At the end of each quadcopter arm this part carries the motor and its controller on a tube of 50 mm diameter. The datum is where the tube's axis meets the motor's; the tube ends 54 mm inboard. The motor stands 34 mm above the axis on an 86 mm face, with a 30 mm pilot, four M6 screws on 35 mm radius at 45°, and four curved air passages, 13 mm wide on 33.5 mm radius, fore, aft and to both sides. It lifts 560 N, turns with up to 40 N·m, and in forward flight rocks by ±26 N·m twice a turn. The controller's case, 61 × 120 mm, is centred 112.5 mm inboard, with M4 screws at ±23 along and ±50 across, and plug openings of 36 × 13 mm at ±47 across. A plastic housing surrounds the plate, and its 2 mm deck is clamped between plate and case; under the deck it is 113.3 mm wide inside, ends 140.7 mm inboard and has a 1.2 mm fillet in its corner, which the plate's top edge must clear. Separate caps, each with two M5 screws 63 mm apart, close round the tube from below; a 5 mm pin fixes the angle. 400 a year.

The rocking sets the thickness, because it comes millions of times. The weakest section between the motor's screws and the tube's clamps runs through the inboard air window, where 44 mm of the 78 mm width remain. At 12 mm thick, 26 N·m gives 24 MPa there, and I estimate 40 at the window's ends, against a fatigue limit of about 72. At 8 mm the 40 would become 40 × (12/8)² = 90 and crack. The plate is therefore 12 mm from the front saddle outwards and 8 mm behind it, under the controller.

Two saddles, 24 mm long and 61 mm apart, share the motor's moment along the tube. They stop 0.75 mm above the tube's axis, so the caps clamp before the faces meet. The pin's hole is in the front saddle.

The plate widens to 112 mm only under the controller. It is milled from 6061 plate, saddles up, on a carrier that the second set-up removes, and anodised.

CAD program (build123d, mm):

```python
"""Motor mount."""

import math
from functools import cache
from build123d import *

CORNERS = {"front left": (1, 1), "rear left": (-1, 1), "rear right": (-1, -1), "front right": (1, -1)}
TUBE_D = 50
MOUNT_BACK = 139
MOUNT_TOP = 34
MOUNT_T = 8
PLATFORM_R = 44
WING_W = 112
PLATFORM_T = 12  # from the front saddle on, where the propeller rocks the motor twice a turn in forward flight
SADDLE_X, SADDLE_L, SADDLE_W, CLAMP_GAP, CLAMP_Y = (-127, -66), 24, 76, 0.75, 31.5
PEG_HOLE = 4.98
MOTOR_SCREW_R = 35
PILOT_D = 30
CASE_X = -112.5
CASE_L = 61
CASE_SCREWS = [(i * 23, j * 50) for i in (1, -1) for j in (1, -1)]
LEAD_Y = 47
LEAD_WINDOW = (36, 13)
MOUNT_EDGE = 0.8
HUB_WINDOW_R, HUB_WINDOW_W, HUB_WINDOW_ARC = 33.5, 13, 36
PITCH = {3: 0.5, 4: 0.7, 5: 0.8, 6: 1, 8: 1.25, 10: 1.5}
CLEAR = {3: 3.4, 4: 4.5, 5: 5.5, 6: 6.6, 8: 8.4}
DOWN = (Align.CENTER, Align.CENTER, Align.MAX)
CUT = Mode.SUBTRACT


def sin(angle):
    return math.sin(math.radians(angle))


def cos(angle):
    return math.cos(math.radians(angle))


def outline(*corners):
    """A closed sketch through corners (x, y) or (x, y, radius)."""
    with BuildSketch() as sketch:
        with BuildLine():
            Polyline([c[:2] for c in corners], close=True)
        make_face()
        for x, y, radius in (c for c in corners if len(c) > 2):
            fillet(sketch.vertices().sort_by_distance((x, y, 0))[0], radius)
    return sketch.sketch


def hole(d, depth):
    Cylinder(d / 2, depth, align=DOWN, mode=CUT)


def tapped(d, depth):
    """A blind thread, and the tap drill's run-out beneath it."""
    hole(d, depth)
    hole(d - PITCH[d], depth + 3 * PITCH[d])


def lead_in(d, size=0.5):
    Cone(d / 2, d / 2 + size, size, align=DOWN, mode=CUT)


def at_height(points, z):
    return [(x, y, z) for x, y in points]


def from_below(points, z):
    return [Location((x, y, z), (180, 0, 0)) for x, y in points]


def moved(points, x, y):
    return [(a + x, b + y) for a, b in points]


MOTOR_SCREWS = [(i * MOTOR_SCREW_R * cos(45), j * MOTOR_SCREW_R * sin(45)) for i, j in CORNERS.values()]
CLAMP_SCREWS = [(x, j * CLAMP_Y) for x in SADDLE_X for j in (1, -1)]
CASE_BOLTS = moved(CASE_SCREWS, CASE_X, 0)
LEAD_WINDOWS = [(CASE_X, j * LEAD_Y) for j in (1, -1)]
MOUNT_UNDER = MOUNT_TOP - MOUNT_T
PEG_X = SADDLE_X[1]
PLATFORM_UNDER, PLATFORM_X = MOUNT_TOP - PLATFORM_T, SADDLE_X[1] - SADDLE_L / 2


def mount_plan():
    wing = CASE_X + CASE_L / 2 - 1
    with BuildSketch() as plan:
        half = [(-MOUNT_BACK - 1, WING_W / 2, 5), (wing, WING_W / 2, 5), (wing, SADDLE_W / 2 + 1, 6.5), (0, SADDLE_W / 2 + 1)]
        add(outline(*half, *[(c[0], -c[1], *c[2:]) for c in half[::-1]]))
        Circle(PLATFORM_R)
        fillet([v for v in plan.vertices() if v.X < 0 and abs(math.hypot(v.X, v.Y) - PLATFORM_R) < 0.01], 20)
    return plan.sketch


def platform_plan():
    with BuildSketch() as plan:
        add(mount_plan())
        split(bisect_by=Plane.YZ.offset(PLATFORM_X))
    return plan.sketch


def saddle_plan():
    with BuildSketch() as plan:
        with Locations([(x, 0) for x in SADDLE_X]):
            RectangleRounded(SADDLE_L, SADDLE_W, 3)
    return plan.sketch


def lead_windows():
    with BuildSketch() as windows:
        with Locations(LEAD_WINDOWS):
            RectangleRounded(*LEAD_WINDOW, 4.5)
    return windows.sketch


@cache
def make_motor_mount():
    with BuildPart() as mount:
        extrude(Plane.XY.offset(MOUNT_UNDER) * mount_plan(), MOUNT_T, dir=(0, 0, 1))
        chamfer(mount.edges().group_by(Axis.Z)[-1], MOUNT_EDGE)
        extrude(Plane.XY.offset(PLATFORM_UNDER) * platform_plan(), PLATFORM_T - MOUNT_T, dir=(0, 0, 1))
        extrude(Plane.XY.offset(CLAMP_GAP) * saddle_plan(), MOUNT_UNDER - CLAMP_GAP)
        Cylinder(TUBE_D / 2, 400, rotation=(0, 90, 0), mode=CUT)
        extrude(lead_windows(), MOUNT_TOP, mode=CUT)
        extrude(hub_windows(), MOUNT_TOP, dir=(0, 0, 1), mode=CUT)  # cooling air for the stator
        with Locations((0, 0, MOUNT_TOP)):
            hole(PILOT_D, PLATFORM_T)
            lead_in(PILOT_D)
        with Locations(at_height(MOTOR_SCREWS, MOUNT_TOP)):
            hole(CLEAR[6], PLATFORM_T)
        with Locations(at_height(CASE_BOLTS, MOUNT_TOP)):
            hole(CLEAR[4], MOUNT_T)
        with Locations((PEG_X, 0, MOUNT_TOP)):
            hole(PEG_HOLE, 12)
        with Locations(from_below(CLAMP_SCREWS, CLAMP_GAP)):
            tapped(5, 11)
    return mount.part


def hub_windows():
    with BuildSketch() as windows:
        with PolarLocations(0, 4):
            SlotArc(Edge.make_circle(HUB_WINDOW_R, start_angle=-HUB_WINDOW_ARC / 2, end_angle=HUB_WINDOW_ARC / 2), HUB_WINDOW_W)
    return windows.sketch


result = make_motor_mount()
```
